All units of an engine block gripper bolt to one plate on the robot's tool face. Origin: tool axis, y up.

Behind it: ISO 9409-1 face, six M12 on a 200 mm circle, the first at 30°, a 12 mm dowel at 0° on the same circle and a 125 mm centring bore. A rotary feed-through behind needs two M6 screws on a 248 mm circle, at 0° and 180°, and passes three 14 mm nipples at 124 mm radius, at 15°, 25° and 35°.

In front:
- two rails, 490 mm long, at y = -45 and -167, M8 at x = ±40, ±120 and ±200;
- jaw cylinder, M8 on 120 × 77 mm about y = -106;
- clamp cylinder, M10 on 176 × 56 mm about y = 168;
- valve terminal, M6 on 78 × 78 mm about (-124, 72).

The load's moment at the tool face is 1.6 kN m. The rails must stay parallel. Mass counts against payload. 400 a year.

Everything bolts to two flat faces, so a plate does the job: 6061-T6, 31.75 mm thick, routed and drilled. Aluminium keeps the mass down.

The thickness has to hold counterbores and threads together. The M12 heads sink 13 mm, out of the way of the units in front, and 19 mm stays under them. The worst of the six screws takes 2 × 1.6 / (6 × 0.1) = 5.3 kN from the load. The M8 threads are 19 mm deep and the M10 ones 22 mm, and none breaks through at the back.

The outline follows the units: 510 mm wide where the 490 mm rails lie, then tapering to 224 mm at the top, where only the clamp cylinder needs metal. A 125 mm seat, 6 mm deep, in the rear face takes a separate centring ring, so no spigot has to be cut out of thicker plate. The nipples pass through 16 mm holes.

The model, in CadQuery:

```python
"""Back plate."""

import math
import cadquery as cq

LEAD_IN = 0.8
PITCH = {6: 1, 8: 1.25, 10: 1.5}
TAP_DRILL = {6: 5, 8: 6.8, 10: 8.5}
CLEAR = {6: 6.6, 12: 13.5}


def polar(radius, angle):
    return radius * math.cos(math.radians(angle)), radius * math.sin(math.radians(angle))


def ring(circle, count, first=None):
    return [polar(circle / 2, (180 / count if first is None else first) + 360 * k / count) for k in range(count)]


def corners(wide, high):
    return [(wide / 2, -high / 2), (wide / 2, high / 2), (-wide / 2, high / 2), (-wide / 2, -high / 2)]


TOOL_HOLES, TOOL_DOWEL = ring(200, 6), [(100, 0)]  # screw holes and dowel of ISO 9409-1-200-6-M12
BACK_THICK = 31.75
BACK_PLATE = [(245, -230), (245, 15), (102, 215), (-102, 215), (-245, 15), (-245, -230)]
BACK_ROUND = 10
RAIL_MID = -106
RAIL_GAUGE = 122
RAIL_ROWS, RAIL_HOLES = (-RAIL_GAUGE / 2, RAIL_GAUGE / 2), [80 * (k - 2.5) for k in range(6)]
JAW_CYLINDER_HOLES = corners(120, 77)
SLIDE_HOLES, BACK_SUNK = [(u, v + 168) for u, v in corners(176, 56)], 13
DRIVE_HOLES, NIPPLES = ring(248, 2, 0), [polar(124, a) for a in (15, 25, 35)]  # for the rotor of the tool's feed-through
TERMINAL_AT = (-124, 72)
TERMINAL_HOLES = corners(78, 78)


def tapped(spots, size, depth):
    """The metal that tapped holes take out of the top face."""
    core, deep = TAP_DRILL[size], depth + 3 * PITCH[size]
    cutter = (
        cq.Workplane("XZ")
        .polyline([(0, -deep - 0.3 * core), (core / 2, -deep), (core / 2, -depth), (size / 2, -depth), (size / 2, 0), (0, 0)])
        .close()
        .revolve(360, (0, 0), (0, 1))
        .val()
    )
    return (
        cq.Workplane("XY", origin=(0, 0, BACK_THICK))
        .pushPoints(spots)
        .eachpoint(lambda place: cutter.moved(place), useLocalCoordinates=True)
    )


part = cq.Workplane("XY").polyline(BACK_PLATE).close().offset2D(BACK_ROUND).extrude(BACK_THICK)

# An H7 bore with a lead-in
part = part.cut(cq.Workplane("XY").circle(125 / 2).extrude(6))
part = part.faces("<Z").edges("%CIRCLE").edges(cq.selectors.RadiusNthSelector(-1)).chamfer(LEAD_IN)

part = (
    part.faces(">Z").workplane(origin=(0, 0, BACK_THICK))
    .pushPoints(TOOL_HOLES).cboreHole(CLEAR[12], 20, BACK_SUNK)
    .pushPoints(TOOL_DOWEL).hole(12)
    .pushPoints(DRIVE_HOLES).hole(CLEAR[6])
    .pushPoints(NIPPLES).hole(16)
)

part = part.cut(tapped(SLIDE_HOLES, 10, 22))
part = part.cut(tapped([(TERMINAL_AT[0] + u, TERMINAL_AT[1] + v) for u, v in TERMINAL_HOLES], 6, 14))
part = part.cut(tapped([(u, RAIL_MID + v) for u, v in [(u, v) for u in RAIL_HOLES for v in RAIL_ROWS] + JAW_CYLINDER_HOLES], 8, 19))

result = part
```
